A robot's forearm is an aluminium tube that rolls ±200° at up to 53 rpm in an oil-filled gear case. Its journal is too soft for a seal to run on, so it needs a separate running surface that turns with it.

Datum: the front face of the front bearing's inner ring; distances go forward, in mm. The ring's face reaches from 100 to 111 in diameter, and this part must back it up. The journal is 101.09 in diameter from 2 to 16, slimmer before that, and ends at 16 in a shoulder 150 across. The shaft seal, 110 × 130 × 12, lies in the case from 1 to 13. The tube is pushed into the case with the seal already there, so the lip must ride up undamaged. The oil reaches 60 °C. We make 100 arms a year.

The seal lip needs a hard, smooth track, so I turn the sleeve from 16MnCr5 tube, case-harden it, and grind the bore and the track. It is 16 mm long and fills the space between bearing and shoulder, so the ring is backed by solid metal.

The bore is 101 mm, 0.09 mm tight on the journal. Aluminium grows more than steel, so the grip increases as the oil warms. The track is 110 mm across for the last 13 mm.

At the bearing end the outside starts at 107.5 mm and rises to 110 along a short cone. That cone spreads the lip as the forearm goes in, and the end face stays within the inner ring's face, clear of the outer ring.

CAD program (build123d, mm):

```python
"""Forearm sleeve. Z runs forward along the tube's axis; the front face of the bearing's inner ring, the brief's datum, lies at Z = 231."""

import math
from build123d import *

def stepped(outside, inside=(), edge=0.5):
    """Half section of a round piece from rows (diameter, from, to), with a lead-in on every outer corner."""
    points = [(d / 2, z) for d, a, b in outside for z in (a, b)]
    points += [(d / 2, z) for d, a, b in inside for z in (a, b)][::-1] or [(0, outside[-1][2]), (0, outside[0][1])]
    profile = []
    for a, p, b in zip(points[-1:] + points, points, points[1:] + points[:1]):
        if (p[0] - a[0]) * (b[1] - p[1]) > (p[1] - a[1]) * (b[0] - p[0]) and p[0] > 0:
            c = min(edge, 0.4 * math.dist(a, p), 0.4 * math.dist(b, p))
            profile += [tuple(u + (v - u) * c / math.dist(p, q) for u, v in zip(p, q)) for q in (a, b)]
        else:
            profile.append(p)
    return profile


def turned(profile, on=Plane.XY, mode=Mode.ADD):
    """Revolves a half section (radius, height) about the plane's normal."""
    with BuildSketch(Plane(on.origin, on.x_dir, -on.y_dir)) as half:
        with BuildLine():
            Polyline(*profile, close=True)
        make_face()
    revolve(half.sketch, Axis(on.origin, on.z_dir), mode=mode)


TUBE_SHOULDER = 231
WRIST_FACE = 498
FOREARM_OUTSIDE = [(75, 247), (75, 262), (72, 310), (68, 375), (67, 398), (69, 410), (77, 422), (87, 433), (91, 442), (92, 452), (92, WRIST_FACE)]
SLEEVE_BORE, SLEEVE_END = 101, FOREARM_OUTSIDE[0][1]
FOREARM_SLEEVE = stepped([(107.5, TUBE_SHOULDER, TUBE_SHOULDER + 0.5), (110, TUBE_SHOULDER + 3, SLEEVE_END)], [(SLEEVE_BORE, TUBE_SHOULDER, SLEEVE_END)], 0.3)  # the seal's hard track
profile = FOREARM_SLEEVE

with BuildPart() as piece:
    turned(profile)

result = piece.part
```
